This piece closes the front end of a gantry's bridge beam and carries a small circuit board, inside a dust-tight cover. We make 12 a year.

From the beam's centre, x across and z up, in mm:
- The beam is a 177.8 x 279.4 tube, 12.7 wall, its corners rounded by 19; the piece is welded to its end.
- The cover, of 1.9 sheet, slips over the piece and up to the beam's end. Inside, it is 174 wide from z −136.8 to 141.3, then 148 wide up to 230.3. Its top corner on the −x side is cut off by 35.
- A foam frame, cut in one piece with its outer corners rounded by 3, seals the front 6 of the edge. Along the sides it is 5 thick and should be squeezed to 3.5.
- Board spacers: M3 at ±50, ±25. Cover spacers: M5 at ±62, ±110.

Four cables of 4 to 8 mm arrive along the beam's top. Each needs an M16 x 1.5 gland, 20 across flats, with 8 of thread.

The seal decides the outline. The plate follows the inside of the cover 3.5 mm in, all round, so the foam on its edge is squeezed by 30%. At the cover's square corners the gap opens to 5.8 mm; the foam frame is 6.7 mm there, and is still squeezed by 13%. A plain strip bent round the corner would leave it open. That makes the plate 167 mm wide below, 141 mm above and 360 mm high, with one corner cut.

At the sides and the bottom it stays inside the beam's outer edges, which leaves a ledge for the weld, yet it covers the tube's opening. The cover's wall stands on the ledge too, so the weld's legs there must stay under 3.5 mm. At the tube's rounded corners the ledge shrinks to 1.3 mm below, and above the plate overhangs by 2 mm; there the weld passes to the plate's back, and runs on along the beam's top.

The glands sit in the upper part, 32 to 62 mm over the beam's top, so the cables pass straight through without entering the beam. They are staggered, with at least 29 mm between centres; their hexagons measure 23 mm over the corners.

The plate is S355, 9.53 mm thick, so a gland's 8 mm thread is fully engaged. That also serves the M3 and M5 threads. The outline is laser-cut, and the holes are drilled and tapped before welding.

CAD program (build123d, mm):

```python
"""Board plate. Closes the bridge's front end; carries the board and the glands of its cables.
Drawn lying down from the beam's centre: y here is the brief's z, and z points away from the beam, whose end is z = 0."""

import math
from collections import namedtuple
from build123d import *

Z = Vector(0, 0, 1)
BOTH = (-1, 1)
Tube = namedtuple("Tube", "w h wall r")
SHEET, BEND_R = 1.9, 2
T10 = 9.53
BRIDGE = Tube(177.8, 279.4, 12.7, 19.05)
HOUSING_H = 280
HOUSING_BOLT = (62, 110)
HOOD_W = 150
HOOD_H = 90
HOOD_CORNER = 36
HOOD_BASE = HOUSING_H + 1 - BRIDGE.h
SEAL_GAP = 3.5
GLAND_M = 16
GLAND_AT = {"trunk": (0, 32), "Y switches": (-40, 52), "Z switches": (-12, 62), "lock": (30, 52)}
BOARD_BOLT = (50, 25)
Row = namedtuple("Row", "kind size depth points along")
CLEARANCE = {3: 3.4, 4: 4.5, 5: 5.5, 6: 6.6, 8: 9, 10: 11, 12: 13.5, 16: 17.5, 20: 22}
COUNTERBORE = {4: (8, 5), 5: (10, 8.5), 8: (15, 9), 10: (18, 11), 12: (20, 13)}
THREAD_PITCH = {3: 0.5, 4: 0.7, 5: 0.8, 6: 1, 8: 1.25, 10: 1.5, 12: 1.75, 16: 2, 20: 2.5}


def row(kind, size, depth, points, along=-Z):
    """kind: "drilled" or "reamed" to size; "clear", "sunk" (counterbored), "tapped" (through) or "blind" (tapped) for a screw of that size;
    "fine" is tapped through with the fine thread of a gland."""
    return Row(kind, size, depth, [Vector(p) for p in points], along)


def corners(x, y, z=0, about=(0, 0)):
    return [(about[0] + i * x, about[1] + j * y, z) for i in BOTH for j in BOTH]


BOARD_PLATE_HOLES = [row("tapped", 5, T10, corners(*HOUSING_BOLT, T10)), row("tapped", 3, T10, corners(*BOARD_BOLT, T10)),
                     row("fine", GLAND_M, T10, [(x, BRIDGE.h / 2 + z, 0) for x, z in GLAND_AT.values()], Z)]


def mouths(r):
    return [Plane(p, z_dir=-r.along).location for p in r.points]


def pilot_depth(r):
    """A blind thread's core hole runs three pitches past it."""
    return r.depth + 3 * THREAD_PITCH[r.size]


def drill(rows):
    """Cuts the rows into the part that is being built."""
    for r in rows:
        with Locations(*mouths(r)):
            if r.kind == "sunk":
                CounterBoreHole(CLEARANCE[r.size] / 2, COUNTERBORE[r.size][0] / 2, COUNTERBORE[r.size][1], r.depth + 1)
            elif r.kind == "blind":
                Hole(r.size / 2, r.depth)
                Hole((r.size - THREAD_PITCH[r.size]) / 2, pilot_depth(r))
            else:
                Hole((CLEARANCE[r.size] if r.kind == "clear" else r.size) / 2, r.depth + 1)


HALF = SHEET / 2


def outline(*points):
    with BuildSketch() as shape:
        with BuildLine():
            Polyline(*points, close=True)
        make_face()
    return shape.sketch


def housing_outline(inset, r):
    """The inside of the cover (the housing, and the narrower hood on top), seen along the bridge, drawn in by inset."""
    wide, narrow, low = BRIDGE.w / 2 - SHEET - inset, HOOD_W / 2 - HALF - inset, 1 + SHEET - BRIDGE.h / 2 + inset
    ledge, knee = BRIDGE.h / 2 + HOOD_BASE - inset, HOOD_CORNER - (2 - math.sqrt(2)) * (HALF + inset)
    top = ledge + HOOD_H - HALF
    with BuildSketch() as shape:
        add(outline((-wide, low), (wide, low), (wide, ledge), (narrow, ledge), (narrow, top), (knee - narrow, top), (-narrow, top - knee), (-narrow, ledge), (-wide, ledge)))
        fillet(shape.vertices(), r)
    return shape.sketch


shape = housing_outline(SEAL_GAP, BEND_R)
thickness = T10
holes = BOARD_PLATE_HOLES

with BuildPart() as part:
    extrude(shape, amount=thickness, dir=Z)
    drill(holes)

result = part.part
```
